Closes the copper body of a processor's cold plate and steers coolant into its fins. Datum: centre of the rim, Z up; everything repeats turned half round.
- Rim 80 x 108, flat, with a 1.78 rubber cord in a 1.35 deep groove. Cavity walls at X ±25.9; fin tips at Z -4.5.
- Coolant may enter the vane passages only beyond Y -30 near the sides, -21 in the middle. Every second channel starts in a closed fork, on a line (-23, -22), (-10, -17), (25, -17), and needs feeding from above.
- Port collars, R8.25 about Y, from Y -47 to -54; horns behind them sink to the rim by Y -38. The cord arches over the collars.
- M4 x 16 screws at (±13.5, ±50.2), (±32.8, ±21.5), needing 7 mm of thread below Z -1.
- Sprung 4 mm shoulder screws at (±34, ±48), kept by 7 mm clips, 0.6 thick; travel 4.5.
- 9 bar proof; at most 0.8 kg; no hand fitting. 300 a year.

Half-hard copper, milled from plate, matches the body and so makes no galvanic pair with it. The plate is 8 mm thick, which leaves the M4 x 16 screws 8 mm to enter the body. At 9 bar it bends to about 45 MPa across the screws.

Each collar needs a saddle of R8.45, deeper than the plate, so a bridge raises the lid to 12 mm there. Raised all over, it would weigh about 0.95 kg instead of 0.67. A round lip on each saddle slides over the seal.

A pad 4.4 mm deep stops 0.1 above the fins. Its ends follow the passage heads, and two galleries, 5 wide and 3 deep, feed the forked channels. With 0.05 mm of play against the cavity walls it also centres the saddles, so no one has to align them.

Slots 5.5 mm deep, open to the sides, let the clips be pushed on and travel 4.5. All but the bridges face down and are cut in one set-up.

CAD program (CadQuery, mm):

```python
"""Lid."""

from math import sqrt
import cadquery as cq

WIDTH = 80
LENGTH = 108
RIM = 18
CORNER = 4
MOUNT_X = 34
MOUNT_Y = 48
SIDE_X, SIDE_Y, END_X, END_Y = 32.8, 21.5, 13.5, 50.2  # the lid's screws
SCREW_HEAD = (7, 4)
MOUNTS = [(i * MOUNT_X, j * MOUNT_Y) for i, j in ((1, 1), (1, -1), (-1, -1), (-1, 1))]
SCREWS = [(i * x, i * y) for i in (1, -1) for x, y in ((END_X, END_Y), (SIDE_X, SIDE_Y), (SIDE_X, -SIDE_Y), (END_X, -END_Y))]
WAIST_X = 25.9
TIPS = 13.5
COLLAR_D = 16.5
LID_T, SIDE_PLAY, TIP_PLAY, SADDLE_PLAY = 8, 0.05, 0.1, 0.2
PAD_X, PAD_H = WAIST_X - SIDE_PLAY, RIM - TIPS - TIP_PLAY
PAD_END = [(-PAD_X, -30), (-14, -30), (-9.5, -21), (14, -21), (19, -30), (PAD_X, -30)]
PAD_R, PAD_NOTCH_R = 2, 6.5  # corners at the ends, corners inside the notches
GALLERY = [(-WAIST_X - 3, -23), (-9, -15.5), (WAIST_X + 3, -15.5)]  # a groove in the pad over the forks feeds the channel inside each
GALLERY_W, GALLERY_DEEP = 5, 3
SADDLE_R, SADDLE_Y, LIP = COLLAR_D / 2 + SADDLE_PLAY, 45.5, 1  # the round lip slides over the seal
LIP_X = sqrt((SADDLE_R + LIP) ** 2 - LIP ** 2)
BRIDGE_W, BRIDGE_L, LID_H, SCREW_CLEAR = 19, 18, LID_T + SCREW_HEAD[1], 4.5
CHIP_H = 4
TRAVEL = CHIP_H + 0.5
CLIP_SLOT_W = 7.5
CLIP_SLOT_H = TRAVEL + 1


def cut_both_ends(body, tool):
    return body.cut(tool).cut(tool.rotate((0, 0, 0), (0, 0, 1), 180))


def saddle():
    """Half the section, across a port, of the hollow that clears the collar: the round, its lip and all below."""
    k = SADDLE_R / (SADDLE_R + LIP)  # where the lip meets the round
    return (
        cq.Workplane("XZ")
        .moveTo(0, -RIM)
        .lineTo(LIP_X + 0.5, -RIM)
        .lineTo(LIP_X + 0.5, 0)
        .lineTo(LIP_X, 0)
        .tangentArcPoint((k * LIP_X, k * LIP), relative=False)
        .tangentArcPoint((0, SADDLE_R), relative=False)
        .close()
    )


def bridges():
    return (
        cq.Workplane("XY")
        .rarray(1, LENGTH, 1, 2)
        .rect(BRIDGE_W, 2 * BRIDGE_L)
        .extrude(LID_H)
        .edges("|Z")
        .fillet(CORNER)
        .intersect(cq.Workplane("XY").rect(WIDTH, LENGTH).extrude(LID_H))
    )


def pad():
    return (
        cq.Workplane("XY")
        .polyline([(i * x, i * y) for i in (1, -1) for x, y in PAD_END])
        .close()
        .extrude(-PAD_H)
        .edges("|Z")
        .edges(cq.selectors.BoxSelector((-15, -22, -PAD_H), (15, 22, 0)))
        .fillet(PAD_NOTCH_R)
        .edges("|Z and (<Y or >Y)")
        .fillet(PAD_R)
    )


def gallery():
    path = cq.Wire.makePolygon([cq.Vector(x, y, 0) for x, y in GALLERY]).fillet(GALLERY_W)
    return (
        cq.Workplane("XY")
        .newObject(path.offset2D(GALLERY_W / 2))
        .toPending()
        .extrude(GALLERY_DEEP)
        .translate((0, 0, -PAD_H))
    )


def clip_slots():
    return (
        cq.Workplane("XY")
        .rarray(WIDTH, 2 * MOUNT_Y, 2, 2)
        .slot2D(WIDTH - 2 * MOUNT_X + CLIP_SLOT_W, CLIP_SLOT_W)
        .extrude(CLIP_SLOT_H)
    )


hollow = (
    saddle()
    .extrude(LENGTH)
    .mirror("YZ", union=True)
    .union(saddle().revolve(180, (0, 0), (0, 1)))
    .translate((0, -SADDLE_Y, 0))
)

lid = (
    cq.Workplane("XY")
    .rect(WIDTH, LENGTH)
    .extrude(LID_T)
    .edges("|Z")
    .fillet(CORNER)
    .union(bridges())
)
lid = cut_both_ends(lid, hollow)
lid = lid.union(pad())
lid = cut_both_ends(lid, gallery())
lid = lid.cut(clip_slots())

result = (
    lid.copyWorkplane(cq.Workplane("XY", origin=(0, 0, LID_H)))
    .pushPoints(SCREWS + MOUNTS)
    .hole(SCREW_CLEAR)
)
```
